Design the roof and two long walls of a ceiling fan box, 1175 x 575 mm outside over its 1 mm end walls, and 210 mm from roof to underside. Datum: fan axis on the roof, x lengthwise.
- Underneath, it rests on a filter gasket whose crown runs 5 to 10 mm inside the walls' outer faces.
- A fan deck 1171 mm long goes in whole. It hangs from the roof at (0, ±277.5) and ±(-260, 68).
- The fan, 431 mm across its corners, must come out upwards. Its cover seals on the roof between radii 226 and 234 and takes six M4 screws at radius 240.
- Handles: M6 at (±559, ±56.5), 300 N up on each pair.
- Control box: fixings at (-427 ±40, -145 ±55), M4 at (-437, -247), 4 mm earth stud at (-442, -85).
- Motor lead: bushing hole 20 mm with 18 mm flats at (-335, -260).
- Corner brackets, which keep the box on the filter: 3.2 mm rivets through each long wall at x = ±565.5, 182.5 and 202.5 mm below the roof.

Indoor air; 1,500 a year.

The 1171 mm deck decides the form. Lips all round the underside would keep it out, so I make a wrap with open ends and let separate walls close them. The deck then slides in lengthwise.

One sheet of 1 mm galvanised steel is laser-cut and folded four times: two walls and two inturned ledges. Each ledge is 21 mm wide, so the gasket's crown stays on flat metal even at 10 mm from the face. The ledges' ends are mitred to meet those of the end walls in one plane.

The roof opening is 444 mm across. That passes the 431 mm fan with 6.5 mm a side and stays 4 mm inside the cover's seal. All holes are cut in the flat, clear of the folds. Those for the handles are 9 mm, to take M6 rivet nuts that also clamp a stiffener under the roof; thin sheet alone should not carry 300 N.

CAD program (CadQuery, mm):

```python
"""Casing."""

from math import cos, radians, sin
import cadquery as cq

SHEET, BEND_R = 1, 1
FOLD = SHEET + BEND_R  # from an outside face to the end of its bend
RIVET_HOLE = 3.3
RIVET_NUT_HOLE = 6
STUD_HOLE = 4
FILTER_H = 69
FOAM, FOAM_SQUEEZED = 5, 3.5  # gaskets under and over the filter; SEAM_Z and BRACKET_RIVET_Z count up from the lower one's underside
LENGTH, WIDTH, HEIGHT = 1175, 575, 210
LEDGE = 21
FOOT = FOAM + FILTER_H + FOAM_SQUEEZED
TOP = FOOT + HEIGHT
SEAM_X, SEAM_PITCH, SEAM_Z = LENGTH / 2 - 9, 120, (180, 270)
BRACKET_IN, BRACKET_RIVET_Z = 22, (85, 105)
GROMMET_AT = (-335, -260)
GROMMET_D = 23
GROMMET_HOLE = 20
GROMMET_FLATS = 18
CONE_FOOT_R = 222
COVER_SCREW_R = 240
TAB_HOLE = 8
GUIDE = (30, WIDTH / 2 - FOLD), (60, (238, 80), 40)  # starts towards -x: line, arc to the left, line
HANDLE_X = 559
HANDLE_PITCH = 113
HANDLE_NUT_HOLE = 9
BOX_AT = (-437, -145)
BOX_L = 140
BOX_W = 180
FOOT_SCREW = (0, -102)
STUD_AT = (-5, 60)


def on_box(x, y):
    """A point of the control box, seen from the middle of the roof."""
    return BOX_AT[0] + x, BOX_AT[1] + y


# The deck hangs by tabs on two curved air guides; the tab holes lie beside the middles of a guide's first two lines
(guide_x, guide_y), (first, (radius, angle), second) = GUIDE
a = radians(90 + angle)
HANGER_HOLE = (guide_x - first / 2, guide_y - TAB_HOLE)
MIDDLE_HOLE = (
    guide_x - first + (radius - TAB_HOLE) * cos(a) - second / 2 * sin(a),
    guide_y - radius + (radius - TAB_HOLE) * sin(a) + second / 2 * cos(a),
)
ROOF_RIVETS = [(s * x, s * y) for s in (1, -1) for x, y in (HANGER_HOLE, MIDDLE_HOLE)]
BOX_RIVETS = [
    on_box(10 + i * (BOX_L - 60) / 2, j * (BOX_W - 70) / 2) for i in (-1, 1) for j in (-1, 1)
]
SEAM_RIVETS = [(s * SEAM_X, z - TOP) for s in (-1, 1) for z in SEAM_Z]
BRACKET_RIVETS = [(s * (LENGTH / 2 - BRACKET_IN), z - TOP) for s in (-1, 1) for z in BRACKET_RIVET_Z]

x, y = LENGTH / 2 - SHEET, WIDTH / 2

# Bent sheet, open at both ends and between the ledges
inside = (
    cq.Workplane("XY")
    .box(LENGTH, WIDTH - 2 * SHEET, HEIGHT - 2 * SHEET)
    .edges("|X")
    .fillet(BEND_R)
    .translate((0, 0, -HEIGHT / 2))
)
opening = cq.Workplane("XY", origin=(0, 0, -HEIGHT)).box(LENGTH, WIDTH - 2 * LEDGE, 4 * SHEET)
casing = (
    cq.Workplane("XY")
    .box(2 * x, WIDTH, HEIGHT)
    .edges("|X")
    .fillet(FOLD)
    .translate((0, 0, -HEIGHT / 2))
    .cut(inside)
    .cut(opening)
)

# What is cut off the ends of the ledges
bend_end = y - FOLD
mitres = (
    cq.Workplane("XY", origin=(0, 0, -HEIGHT))
    .polyline([(x, bend_end), (x - LEDGE, bend_end - LEDGE), (x, bend_end - LEDGE)])
    .close()
    .extrude(SHEET)
    .mirror("YZ", union=True)
    .mirror("XZ", union=True)
)
casing = casing.cut(mitres)

grommet_hole = (
    cq.Workplane("XY", origin=(*GROMMET_AT, 0))
    .circle(GROMMET_HOLE / 2)
    .extrude(-SHEET)
    .intersect(cq.Workplane("XY", origin=(*GROMMET_AT, 0)).box(GROMMET_D, GROMMET_FLATS, 4 * SHEET))
)
casing = casing.cut(grommet_hole)

# Roof
casing = (
    casing.copyWorkplane(cq.Workplane("XY"))
    .pushPoints([(0, 0)])
    .hole(2 * CONE_FOOT_R, SHEET)  # motor, wheel and mount pass here as one
    .pushPoints([on_box(*STUD_AT)])
    .hole(STUD_HOLE, SHEET)  # the earth stud bonds casing and control box
    .pushPoints(ROOF_RIVETS + BOX_RIVETS)
    .hole(RIVET_HOLE, SHEET)
    .rarray(2 * SEAM_X, SEAM_PITCH, 2, 5)
    .hole(RIVET_HOLE, SHEET)
    .polarArray(COVER_SCREW_R, 0, 360, 6)
    .hole(RIVET_NUT_HOLE, SHEET)
    .pushPoints([on_box(*FOOT_SCREW)])
    .hole(RIVET_NUT_HOLE, SHEET)
    .rarray(2 * HANDLE_X, HANDLE_PITCH, 2, 2)
    .hole(HANDLE_NUT_HOLE, SHEET)
)

# Rivet holes through both walls
wall_holes = (
    cq.Workplane("XZ")
    .pushPoints(SEAM_RIVETS + BRACKET_RIVETS)
    .circle(RIVET_HOLE / 2)
    .extrude(WIDTH, both=True)
)
result = casing.cut(wall_holes)
```
